This is the rear side of a hollow crossbeam that joins two columns and carries a press cylinder. The datum is the middle of its lower edge.

- Column axes are 660 to each side, and the columns reach out to 735.
- The beam is 255 high. A bottom plate and a top plate are welded between front and rear sides.
- The column screws, 628 to 692 out, are tightened from above through the beam's open ends.
- The cylinder passes through the middle. Its two oil unions and a valve lie just inside this side, 115 and 170 up and within 75 of the middle. A fitter must reach them.
- Inner baffles begin 110 to each side.
- The press pushes up with 50 kN in the middle, and this side takes half the bending.
- One for each machine, 60 a year.

A fitter's hand must go in exactly where the bending is greatest, so the hole decides the plate. It is 190 x 150 with 30 mm corners, at mid-height. There it spans both unions, stays 15 mm inside the baffles, and removes metal where it carries least.

The whole moment is 50 kN x 1,320 mm / 4 = 16.5 kN m. With half of it on this plate, 12 mm thick and 255 high less the hole, the edge stress is 80 MPa. The top and bottom plates are not counted and lower it further. S235 is enough.

The lower edge runs the full 1,470 mm, over both columns. The upper edge is only 1,180, and the ends slope between. The beam is thus open above the column screws, and a key reaches them straight from above. One laser cut makes the whole piece.

The part in build123d (millimetres):

```python
"""Beam rear."""

from build123d import *

BEAM_Z = (3000, 3255)
BEAM_X = (735, 590)
BEAM_SIDE_T = 12
BEAM_H = BEAM_Z[1] - BEAM_Z[0]
HAND_HOLE = (190, 150)  # in the rear side, at the cylinder's unions and valve
CUT = Mode.SUBTRACT
rear = True

with BuildPart() as part:
    with BuildSketch():
        Polygon((-BEAM_X[0], 0), (BEAM_X[0], 0), (BEAM_X[1], BEAM_H), (-BEAM_X[1], BEAM_H), align=None)
        if rear:
            with Locations((0, BEAM_H / 2)):
                RectangleRounded(*HAND_HOLE, 30, mode=CUT)
    extrude(amount=BEAM_SIDE_T)

result = part.part
```
